A robot's waist ends its travel when a steel block, sliding in a circular groove, meets a buffer. Each robot needs one at either end of the groove: 2,000 a year.
- Groove: 77 mm mean radius, 18 mm wide, 18 mm deep, open above to a facing groove 8 mm deep in the turning part. It ends in a round pocket of 22 mm diameter and the same depth.
- Datum: the pocket's centre. In normal use the block's face comes to 75° from it, measured about the waist axis, and must not touch.
- Energy to absorb: 131 J in one hit, at less than 10 kN.
- The buffer must stay in place without screws or glue, and survive grease.
- One design should serve both ends, which are mirror images.

Energy needs volume, and the groove offers length. I fill 72° of it, 97 mm along the middle, which leaves 3° before the block touches. With its head the buffer holds about 27 cm³, so 131 J is roughly 5 J/cm³. If it gives 40 mm, the mean force is 3.3 kN; the peak is still to be tested.

Solid polyurethane hardly changes volume, so it needs somewhere to go. The body is 17 mm square in an 18 mm groove, and eleven 5.5 mm holes through it close up as it shortens. What is left over bulges into the groove above.

TPU of 60 Shore D is injection moulded, which gives the curve and the holes in one shot. A round head, 22.4 mm across, is pressed into the 22 mm pocket and holds by its own squeeze. Draft runs both ways from the middle plane, so the piece is the same either way up: turned over, it fits the other end. The sides, the head, the holes and the flat end all have it, 1° each way. Straight holes would grip their core pins over the full 17 mm as the piece shrinks, and a straight end would drag in the mould. The draft widens the holes from 5.5 mm in the middle to 5.8 mm at their mouths. It sets the flat end back 0.15 mm at top and bottom; the middle, which the block meets first, stays at 72°.

The model, in FreeCAD:

```python
"""Dog buffer. The dog is the steel block.

Curved about J1, the waist axis, which is z here. Its sides, head, holes and flat end have draft both ways from its middle plane, z = 0.
Its round head is tight in its nest, the pocket, whose centre lies at x = 77.
"""

import math
import FreeCAD as App
import Part
from FreeCAD import Vector

STOPS = {"J1": (-243, 243), "J3": (-3, 166.5)}  # degrees at which an axis meets its stops; J1 is the waist, whose block touches a buffer there
DRAFT = math.tan(math.radians(2))
SQUEEZE = 0.2  # on rubber that is pressed into a bore
STOP_RADIUS = 77
DOG_GROOVE = 165  # degrees each way, to the middles of its round ends
STOP_LUG = (16, 8)  # length and height of the lug in the turning part's groove, which pushes the block
STOP_DOG = (32, 17.5, 27)  # length, width, height; it has 0.16 of play in the curve
DOG_BUFFER = 17  # square
BUFFER_NEST = 22  # the keyhole at each end of the groove, which holds a buffer's head
BUFFER_CORES = (11, 5.5)  # number and diameter, at the middle plane, of the holes that it closes up as it gives


def arc_degrees(length, radius):
    return math.degrees(length / radius)


DOG_TRAVEL = STOPS["J1"][1] - 180 + arc_degrees((STOP_DOG[0] + STOP_LUG[0]) / 2, STOP_RADIUS)
DOG_BUFFER_ARC = DOG_GROOVE - DOG_TRAVEL - arc_degrees(STOP_DOG[0] / 2, STOP_RADIUS)


def drawn(points):
    return Part.Face(Part.makePolygon(points + points[:1]))


def turned(middle, ends):
    """Two cones that meet at z = 0, given by their diameters there and at their ends."""
    lower = Part.makeCone(ends / 2, middle / 2, half, Vector(0, 0, -half))
    upper = Part.makeCone(middle / 2, ends / 2, half)
    return lower.fuse(upper)


half, head, taper = DOG_BUFFER / 2, BUFFER_NEST + 2 * SQUEEZE, DRAFT * DOG_BUFFER / 4
mouth = BUFFER_CORES[1] + 2 * taper
axis = Vector(0, 0, 1)

core = turned(BUFFER_CORES[1], mouth)
core.translate(Vector(STOP_RADIUS, 0, 0))

section = [(half - taper, -half), (half, 0), (half - taper, half), (taper - half, half), (-half, 0), (taper - half, -half)]
buffer = drawn([Vector(STOP_RADIUS + x, 0, z) for x, z in section]).revolve(
    Vector(0, 0, 0), axis, DOG_BUFFER_ARC + 1)  # the spare degree is cut off with the flat end's draft

inner = STOP_RADIUS - DOG_BUFFER
spare = drawn([
    Vector(inner, 0, 0),
    Vector(inner, -2 * taper, 2 * half),
    Vector(inner, DOG_BUFFER, 2 * half),
    Vector(inner, DOG_BUFFER, -2 * half),
    Vector(inner, -2 * taper, -2 * half),
]).extrude(Vector(2 * DOG_BUFFER, 0, 0))
spare.rotate(Vector(0, 0, 0), axis, DOG_BUFFER_ARC)
buffer = buffer.cut(spare)

round_head = turned(head, head - 2 * taper)
round_head.translate(Vector(STOP_RADIUS, 0, 0))
buffer = buffer.fuse(round_head).removeSplitter()

pitch = (DOG_BUFFER_ARC + 1) / BUFFER_CORES[0]
for k in range(BUFFER_CORES[0]):
    buffer = buffer.cut(core.rotated(Vector(0, 0, 0), axis, k * pitch))

result = buffer.removeSplitter()
Part.show(result)
```
